Keep dripping condensate and oil out of the joint where a sensor's brass cup is rolled over its plastic connector. Heights are from the back of the cup.

The rolled rim tops out at 13.3 mm. It is 23.8 mm across, rounded at 2.2 mm radius outside, and its inner edge is 19 mm across. Inside that edge the plastic flange lies at 12.6 mm, with six small stakes and notches. From it rises a 17 mm round neck with two flats, 10.8 mm apart. On one round side, midway between the flats, a rib 2.6 mm in diameter is centred 8 mm from the axis; it stands 0.8 mm proud of the neck and ends at 17.84 mm. An air vent rises in it, opens on the neck to both sides of the rib from 15.84 mm upward and must never be blocked.

The joint is not opened again. Brass and plastic expand differently between -40 and 100 °C, and the compressor vibrates. Output is 20,000 sensors a year.

A loose ring would have to match a staked edge and a neck with flats, and would still leave paths for water. I fill the joint with adhesive silicone instead. It flows into the dents that the stakes leave in the rim's edge, bonds to both surfaces as it cures, and stretches as brass and plastic move. A split cap shuts on rim, neck and rib, is filled through a port, and gives every piece the same outline.

The seal fills the space inside the rim's edge and rises to 14.8 mm, which leaves 1 mm below the vent. On the round sides it slopes in a slightly hollow curve from the neck to 21 mm diameter on the rim, so it covers the edge and sheds drips. Beside the flats the distance is greater, and a longer curve runs out toward the rim. At its top it thins to 0.1 mm against the neck.

CAD program (FreeCAD, mm):

```python
"""Weather seal. A hollow fillet of silicone from the rolled rim up to the neck, in the housing's coordinates."""

import FreeCAD as App
import Part
from FreeCAD import Vector
from math import sqrt

CUP_D, CUP_H = 23.8, 13.3
RIM_T, RIM_R, RIM_EDGE_D = 0.7, 2.2, 19  # thickness and edge
STAKE_W, STAKE_L, STAKE_DEPTH, STAKE_PITCH = 2, 1, 0.7, 4.5  # six stakes under the silicone key the connector
VENT_X = -8
VENT_RIB_D = 2.6
SHROUD_D, NECK_W, NECK_R = 17, 10.8, 0.6
SEAL_D, SEAL_H, SEAL_SKIN, SEAL_SAG = 21, 1.5, 0.1, 0.15
SEAL_BASE, SEAL_TOP = CUP_H - RIM_T, CUP_H + SEAL_H
ORIGIN, X, Y, Z = Vector(0, 0, 0), Vector(1, 0, 0), Vector(0, 1, 0), Vector(0, 0, 1)


def sagitta_arc(start, end, sagitta, normal):
    across = normal.cross(end - start).normalize()
    return Part.Arc(start, (start + end) * 0.5 + across * sagitta, end).toShape()


def stakes(*section):
    """Six short lengths of a ring of that section, three beside each of the neck's flats."""
    points = [Vector(x, 0, z) for x, z in section]
    ring = Part.Face(Part.makePolygon(points + points[:1])).revolve(ORIGIN, Z, 360)
    lengths = []
    for x in (-STAKE_PITCH, 0, STAKE_PITCH):
        box = Part.makeBox(STAKE_W, CUP_D, 2 * CUP_H, Vector(x - STAKE_W / 2, -CUP_D / 2, 0))
        lengths.extend(ring.common(box).Solids)
    return Part.makeCompound(lengths)


def make_rim():
    """The housing's rolled rim, from its edge outward."""
    edge, root = RIM_EDGE_D / 2, RIM_EDGE_D / 2 + STAKE_L
    curl_x, curl_z = CUP_D / 2 - RIM_R, CUP_H - RIM_R
    start, end = Vector(curl_x, 0, CUP_H), Vector(CUP_D / 2, 0, curl_z)
    middle = Vector(curl_x + RIM_R * sqrt(0.5), 0, curl_z + RIM_R * sqrt(0.5))
    top = Part.makePolygon([Vector(edge, 0, curl_z), Vector(edge, 0, CUP_H), start])
    curl = Part.Arc(start, middle, end).toShape()
    bottom = Part.makePolygon([end, Vector(edge, 0, curl_z)])
    rim = Part.Face(Part.Wire(top.Edges + [curl] + bottom.Edges)).revolve(ORIGIN, Z, 360)
    # The rim's edge is staked down into the flange's notches
    return rim.cut(stakes((edge, CUP_H - STAKE_DEPTH), (edge, CUP_H), (root, CUP_H)))


def make_neck():
    """The connector's neck, rounded into the flange."""
    def at(y, z):
        return Vector(-SHROUD_D, y, z)

    side, foot = NECK_W / 2, NECK_W / 2 + NECK_R
    bend = NECK_R * (1 - sqrt(0.5))
    low, high = SEAL_BASE, CUP_H + 2 * SEAL_H
    right = Part.Arc(at(foot, low), at(side + bend, low + bend), at(side, low + NECK_R)).toShape()
    over = Part.makePolygon([at(side, low + NECK_R), at(side, high), at(-side, high), at(-side, low + NECK_R)])
    left = Part.Arc(at(-side, low + NECK_R), at(-side - bend, low + bend), at(-foot, low)).toShape()
    under = Part.makePolygon([at(-foot, low), at(foot, low)])
    # A flat on each side of the neck
    flats = Part.Face(Part.Wire([right] + over.Edges + [left] + under.Edges)).extrude(X * (2 * SHROUD_D))
    return flats.common(Part.makeCylinder(SHROUD_D / 2, 2 * CUP_H))


start, end = Vector(SHROUD_D / 2 + SEAL_SKIN, 0, SEAL_TOP), Vector(SEAL_D / 2, 0, CUP_H)
hollow = sagitta_arc(start, end, -SEAL_SAG, -Y)
top = Part.makePolygon([Vector(0, 0, SEAL_BASE), Vector(0, 0, SEAL_TOP), start])
bottom = Part.makePolygon([end, Vector(SEAL_D / 2, 0, SEAL_BASE), Vector(0, 0, SEAL_BASE)])
seal = Part.Face(Part.Wire(top.Edges + [hollow] + bottom.Edges)).revolve(ORIGIN, Z, 360)

# It falls in a longer curve beside the neck's flats
start, end = Vector(-CUP_D, NECK_W / 2 + SEAL_SKIN, SEAL_TOP), Vector(-CUP_D, CUP_D / 2, CUP_H)
sag = sagitta_arc(start, end, -2 * SEAL_SAG, X)
above = Part.makePolygon([end, Vector(-CUP_D, CUP_D / 2, CUP_H + 2 * SEAL_H), start])
fall = Part.Face(Part.Wire([sag] + above.Edges)).extrude(X * (2 * CUP_D))
seal = seal.cut(fall).cut(fall.mirror(ORIGIN, Y))

# The vent rises in a rib on a round side of the neck, midway between the flats
rib = Part.makeCylinder(VENT_RIB_D / 2, 2 * CUP_H, Vector(VENT_X, 0, 0))
for neighbour in (make_rim(), make_neck(), rib):
    seal = seal.cut(neighbour)

result = seal.removeSplitter()
Part.show(result)
```
